A piezo mesh disc, 16 mm across and 0.6 mm thick, turns water into mist under a small tank. It needs a holder that seals it, lets it vibrate at 110 kHz and brings the water to it. The tank's wall above is 1.6 mm thick and leans 40° from level, parallel to the disc; its outer face lies 1.5 mm from the disc's middle plane. An upright 7 mm hole goes through it, its axis meeting the disc's axis at the wall's outer face, and a 5 mm wick comes down through that hole to the mesh. A rigid cover lies 1.5 mm on the disc's other side, in a space 19.2 mm wide. Two 0.8 mm wires leave the disc's dry face sideways, 42° anticlockwise from the disc's highest edge as seen from the tank. Yearly need: 50,000.

Sealing, softness and fitting by hand all point to silicone, pressed in a shut mould; the lips stretch off the core.

The holder is a 19 mm round, 3.5 mm thick. The tank and the cover are only 3 mm apart, so it is squeezed by 0.5 mm, which seals the wet side. The disc sits in a slot between two lips that overlap its edge by 2.5 mm. Its middle stays free over 11 mm, with a gap for water above, 0.8 mm high under a roof of 0.65 mm. The tank's wall presses that roof down by 0.25 mm, half the squeeze: a gap of 0.4 mm would be left with only 0.15 mm, while this one keeps 0.55 mm, and the squeezed lip has room to bulge.

A 7 mm neck stands upright on the leaning top, in line with the tank's hole. An 8 mm bead behind the wall buttons it in like a grommet. The neck's bore is 4.6 mm and grips the 5 mm wick.

The wires leave by a 3 mm notch cut only in the dry lip. The wet lip stays whole, as any gap there would leak.

The model, in CadQuery:

```python
"""Atomiser holder, drawn with the disc level: the disc's middle is the origin, the tank lies toward +z, and what stands upright in use leans 40 degrees toward -x."""

import cadquery as cq

TANK_WALL = 1.6
OUTLET_D = 7
MESH_TILT = 40
MESH_D = 16
MESH_T = 0.6
HOLDER_D, HOLDER_BORE, HOLDER_T, HOLDER_GAP, LEAD_NOTCH, LEAD_ANGLE = 19, 11, 3.5, 3, 3, 222


def upright(d, z0, z1):
    """A round bar that stands upright in use, cut off level at z0 and z1."""
    bar = (
        cq.Workplane("XY")
        .circle(d / 2)
        .extrude(2 * OUTLET_D, both=True)
        .rotate((0, 0, 0), (0, 1, 0), -MESH_TILT)
        .translate((0, 0, HOLDER_GAP / 2))
    )
    slab = cq.Workplane("XY").workplane(offset=z0).rect(2 * HOLDER_D, 2 * HOLDER_D).extrude(z1 - z0)
    return bar.intersect(slab)


r, h, g, inside = HOLDER_BORE / 2, HOLDER_T / 2, MESH_T / 2, HOLDER_GAP / 2 + TANK_WALL

# the gap for water is 0.8 high, as the tank's wall presses its roof down by 0.25
holder = (
    cq.Workplane("XZ")
    .polyline([(r, -h), (HOLDER_D / 2, -h), (HOLDER_D / 2, h), (0, h), (0, g + 0.8), (r, g + 0.8), (r, g), (MESH_D / 2, g), (MESH_D / 2, -g), (r, -g)])
    .close()
    .revolve(360, (0, 0), (0, 1))
    .edges("%CIRCLE")
    .edges(cq.selectors.RadiusNthSelector(-1))
    .fillet(0.6)
)

# neck and bead button into the tank's outlet like a grommet
for d, z0, z1 in ((OUTLET_D, h, inside), (OUTLET_D + 1, inside, inside + 0.9)):
    holder = holder.union(upright(d, z0, z1))
holder = holder.cut(upright(OUTLET_D - 2.4, 0, OUTLET_D))

# the leads leave by a notch in the dry lip; the wet lip, which seals, stays whole
notch = (
    cq.Workplane("XY")
    .box(HOLDER_D, LEAD_NOTCH, h - g, centered=(False, True, False))
    .translate((0, 0, -h))
    .rotate((0, 0, 0), (0, 0, 1), LEAD_ANGLE)
)
holder = holder.cut(notch)

result = holder
```
